In a robot's joint, coiled leads come up through a hole in the drive board and must be gripped just above it, so that the joint's turning never pulls on their plugs. Heights are from the board's top.

- The board's hole is 25 mm across.
- Under the board stand three spacers with M2.5 threads, on a 57 mm circle at 90°, 210° and 330°. The board's own screws go into them.
- The leads pass a rubber grommet, 22.4 mm across when free and 5 mm long, whose upper face lies at 9 mm.
- A plug 7 mm high stands 21 mm from the centre, at 20°. Other leads cross the board.
- Load: the light tug and twist of the coils over 360° each way.
- The board carries 48 V.
- Yearly need: 600.

The part must insulate and carries little, and 600 a year hardly pay for a mould. Printing it from PA12 powder needs no tool and no supports under the arms.

A ring of 22 mm bore and 27 mm outside, from 4 to 9 mm height, squeezes the grommet by 0.2 mm all round. Three arms, 5 mm wide and 2 mm thick, join it to three posts over the spacers. The arms lie at 7 to 9 mm height, so leads can pass beneath, and the plug stands between two of them.

The posts are 6 mm thick with a 2.9 mm hole. One long M2.5 screw through each holds bracket and board together, so the bracket needs no fixings of its own and comes off with the same three screws.

The model, in FreeCAD:

```python
"""Cable bracket shoulder. A ring on three legs, for the grommet that grips the harness on the housing's side."""

from math import cos, radians, sin
import FreeCAD as App
import Part
from FreeCAD import Vector

EDGE = 0.4  # lead-in chamfer of turned pieces
BRACKET_H = 9
POST_ANGLES = [90 + 120 * k for k in range(3)]
pcd = 57
tube_d = 25
tube_bore = tube_d - 3
GROMMET_L = 5


def polar(r, angle, z=0):
    return Vector(r * cos(radians(angle)), r * sin(radians(angle)), z)


def circle_of(pcd, angles, z=0):
    return [polar(pcd / 2, a, z) for a in angles]


base = Vector(0, 0, BRACKET_H - GROMMET_L)
ring = Part.makeCylinder((tube_bore + 5) / 2, GROMMET_L, base).cut(Part.makeCylinder(tube_bore / 2, GROMMET_L, base))
ring = ring.makeChamfer(EDGE, [e for e in ring.Edges if isinstance(e.Curve, Part.Circle)])

arm = Part.makeBox((pcd - tube_bore - 2) / 2, 5, 2, Vector(tube_bore / 2 + 1, -2.5, BRACKET_H - 2))
arms = [arm.rotated(Vector(0, 0, 0), Vector(0, 0, 1), a) for a in POST_ANGLES]

posts = [Part.makeCylinder(3, BRACKET_H, p) for p in circle_of(pcd, POST_ANGLES)]
holes = [Part.makeCylinder(1.45, BRACKET_H, p) for p in circle_of(pcd, POST_ANGLES)]

bracket = ring.multiFuse(arms + posts).cut(holes).removeSplitter()

result = bracket
Part.show(result)
```
